Closes one stator slot of a 400 V motor after winding, and keeps apart the two coils in the slot, which belong to different phases. Radii are from the motor's axis, along the slot's middle.

- Core: 50 mm long; slot mouth 2.8 mm wide. The tooth shoes' backs, lined with 0.25 mm insulation, slope away from the mouth at 15 degrees; the lining's face is at radius 44.9 at the mouth's edges and falls toward the axis.
- Coils: a lane 2.6 mm wide lies between them from radius 47.3 to the lined slot bottom at 55.3. Toward the mouth the wires draw back, to 4.4 mm each side of the middle at radius 44.1.
- Goes in endwise, past finished windings, without scraping the enamel.
- The parting should reach past the core at both ends, where the coils turn.
- Hottest spot 147 C; soaked in varnish and cured.
- Needed: 240,000 a year.

One piece can do both jobs if a foot closes the mouth and a blade stands up between the coils. That section, in these numbers, calls for moulding. PPS with 40 % glass bears 147 C and stays stiff in a thin blade.

The foot is 5.6 mm wide, twice the mouth, so the shoes hold it in. Its underside follows their 15 degree slope, and its upper side stays under the wires where they draw back.

The blade is 2.2 mm thick at its root and about 2.0 at its edge, which gives draft and leaves 0.2 mm each side in the 2.6 lane. It stops 0.2 mm short of the slot's lining. The length is 66 mm, so 8 mm stands out of the core at each end. Square ends would lead it in neither under the slot's lining nor between the coils: a wedge that enters more than 0.2 mm too far out could catch the lining's end, and one that enters more than 0.2 mm off the middle could scrape the enamel. So over the last 2 mm at both ends the blade's sides and its outer edge draw in by 0.5 mm each. That leaves it 1.2 mm thick at the root, and lets it enter about 0.7 mm off either way. The foot thins there by 0.3 mm above and below, enough to ride over the end of the 0.25 mm lining. The full section still reaches 6 mm past the core. From the blade's root to its edge the end faces lean 1 degree, for draft. Varnish then fixes the wedge.

CAD program (CadQuery, mm):

```python
"""Slot wedge. Slid into the lane between the coils after winding; the shoes hold its foot."""

from math import cos, radians, sin, tan
import cadquery as cq

DRAFT = 1
TEETH = 12
SHEET = 0.5
SHEETS = 100
CORE_L = SHEET * SHEETS
TOOTH_W, SHOE_BACK, YOKE_IN, SLOT_MOUTH, COIL_GAP = 10.5, 43.5, 54, 2.8, 1.3
LINER_T, CREEPAGE, COIL_BEVEL = 0.25, 3, 2.25
BLADE_T, WEDGE_TOE, WEDGE_OVER, WEDGE_PLAY = 2.2, 0.8, 8, 0.2
WEDGE_LEAD, BLADE_IN, FOOT_IN = 2, 0.5, 0.3  # over this length at both ends, blade and foot draw in by so much a side


def lean(depth, angle=DRAFT):
    return depth * tan(radians(angle))


def turned(point, angle):
    x, y = point
    return x * cos(radians(angle)) - y * sin(radians(angle)), x * sin(radians(angle)) + y * cos(radians(angle))


HALF_PITCH = 180 / TEETH


def beside(v, gap):
    """How far from a tooth's middle, at v along it, a point lies that keeps the gap from the slot's middle."""
    return v * tan(radians(HALF_PITCH)) - gap / cos(radians(HALF_PITCH))


def slot_points(inset=0):
    """Half a slot, from its mouth to its bottom, about the slot's middle on X."""
    shoe, yoke, flank = SHOE_BACK + inset, YOKE_IN - inset, TOOTH_W / 2 + inset
    return [turned(p, -HALF_PITCH) for p in ((shoe, beside(shoe, SLOT_MOUTH / 2)), (shoe, flank), (yoke, flank), (yoke, beside(yoke, COIL_GAP)))]


def both_sides(half):
    return [*half, *[(x, -y) for x, y in half[::-1]]]


SHOE_TIP = beside(SHOE_BACK, SLOT_MOUTH / 2)
COIL_IN = SHOE_BACK + LINER_T
COIL_TOE = SHOE_TIP - CREEPAGE
WEDGE_L = CORE_L + 2 * WEDGE_OVER


def wedge_points(blade=0, foot=0):
    """Half the wedge about the slot's middle on X: its foot on the liner's lip, its toe, its neck, and the edge of its blade.
    At the ends, blade and foot are drawn in."""
    knee = COIL_IN + COIL_BEVEL
    heel, toe, throat = (turned(p, -HALF_PITCH) for p in ((COIL_IN + foot, SHOE_TIP + WEDGE_PLAY), (COIL_IN + foot, COIL_TOE + 1.6 + foot), (knee, beside(knee, BLADE_T / 2 - blade))))
    edge = slot_points(LINER_T)[-1][0] - WEDGE_PLAY - blade
    return [heel, toe, (toe[0] + WEDGE_TOE - 2 * foot, toe[1] + 0.05), throat, (edge, throat[1] + lean(edge - throat[0], 0.6))]


_, toe, _, throat, edge = wedge_points()
tip, full = (BLADE_IN, FOOT_IN), (0, 0)
sections = [
    cq.Wire.makePolygon([cq.Vector(x, y, z) for x, y in both_sides(wedge_points(*drawn_in))], close=True)
    for z, drawn_in in ((-WEDGE_L / 2, tip), (WEDGE_LEAD - WEDGE_L / 2, full), (WEDGE_L / 2 - WEDGE_LEAD, full), (WEDGE_L / 2, tip))
]
wedge = cq.Workplane(obj=cq.Solid.makeLoft(sections, True))

# Draft on the end faces
ends = both_sides([(toe[0] - 1, WEDGE_L / 2), (throat[0], WEDGE_L / 2), (edge[0] + 1, WEDGE_L / 2 - lean(edge[0] + 1 - throat[0]))])
wedge = wedge.intersect(cq.Workplane("XZ").polyline(ends).close().extrude(5, both=True))

result = wedge
```
